- Closes the inlet end of a gas flow controller, takes a G1/4 fitting (12 mm of full thread) and holds the filter disc. It comes off at every filter change.
- Datum: its seat on the aluminium block, on the port axis; x up, y across.
- The port face lies 4.5 mm outward. Nothing may stand beyond it.
- The block's rebate is 28 mm wide and 25.2 mm high, with the axis 12.5 mm above its lower edge.
- The block's bore is 17 mm. The filter disc's near face lies 16.6 mm inward, and a 12 x 2 O-ring squeezed to 1.6 mm must press on it.
- A face O-ring lies in a 21 mm recess round the bore's mouth.
- The block has M3 threads at (7.5, 10.5) and (-7.5, -10.5).
- Gas, including oxygen, at 10 bar pushes outward with 346 N.
- 2,000 a year.

Twelve millimetres of full thread don't fit in a 4.5 mm plate, so a boss carries the thread into the block's bore. It is 16.9 mm across, which leaves 1.9 mm of wall round the thread, and 15 mm long, which leaves the O-ring its 1.6 mm. A 12 mm nose centres that ring and stops 0.5 mm short of the disc. A 10 mm throat lets the gas through.

I mill it from 6061-T6, the block's own kind of metal, from two sides. The M3 socket heads are 3 mm high, so they sit in notches whose floor is 1.4 mm thick and end 0.1 mm below the port face. A closed pocket of the same 6.5 mm width would leave a wall of only 0.25 mm at the plate's edge, so the notches run out to the sides. Each screw carries 173 N, about 34 MPa in an M3 thread.

The model, in OpenSCAD:

```openscad
// Inlet plate.

$fn = 96;

WIDTH = 28;
EDGE = 0.3;
PLATE_T = 4.5;
PLATE_H = 25;
PLATE_SCREWS = [[7.5, 10.5], [-7.5, -10.5]];
NOTCH_W = 6.5;
NOTCH_FLOOR = 1.4;
PORT_D = 13.16;
PORT_DEEP = 16;
PORT_DRILLED = 18.2;
PORT_CORE = 11.8;  // tap drill
M3_CLEAR = 3.4;
BOSS_D = 16.9;
BOSS_L = 15;
FILTER_RING = 12;
NOSE_L = 1.1;
THROAT_D = 10;
eps = 0.01;

// A box standing on z = 0, with all its edges chamfered by c.
module chamfered_box(x, y, z, c) {
    translate([0, 0, z / 2])
        hull() {
            cube([x, y - 2 * c, z - 2 * c], center = true);
            cube([x - 2 * c, y, z - 2 * c], center = true);
            cube([x - 2 * c, y - 2 * c, z], center = true);
        }
}

// The room of a blind thread below z = 0.
module tapped(d, core, deep, drilled) {
    rotate_extrude()
        polygon([
            [0, eps], [0, -drilled], [core / 2, -drilled],
            [core / 2, -deep], [d / 2, -deep], [d / 2, eps]
        ]);
}

difference() {
    union() {
        chamfered_box(PLATE_H, WIDTH, PLATE_T, EDGE);
        // the boss carries the port's thread
        translate([0, 0, -BOSS_L])
            cylinder(d = BOSS_D, h = BOSS_L + 1);
        translate([0, 0, -BOSS_L - NOSE_L])
            cylinder(d = FILTER_RING, h = BOSS_L + NOSE_L);
    }

    translate([0, 0, PLATE_T])
        tapped(PORT_D, PORT_CORE, PORT_DEEP, PORT_DRILLED);
    translate([0, 0, -BOSS_L - NOSE_L - eps])
        cylinder(d = THROAT_D, h = BOSS_L + NOSE_L + PLATE_T + 2 * eps);

    // the screw heads lie in notches open to the sides
    for (p = PLATE_SCREWS) {
        translate([0, 0, NOTCH_FLOOR])
            linear_extrude(PLATE_T)
                hull() {
                    translate([p.x, 2 * p.y]) circle(d = NOTCH_W);
                    translate(p) circle(d = NOTCH_W);
                }
        translate([p.x, p.y, -eps])
            cylinder(d = M3_CLEAR, h = PLATE_T + 2 * eps);
    }
}
```
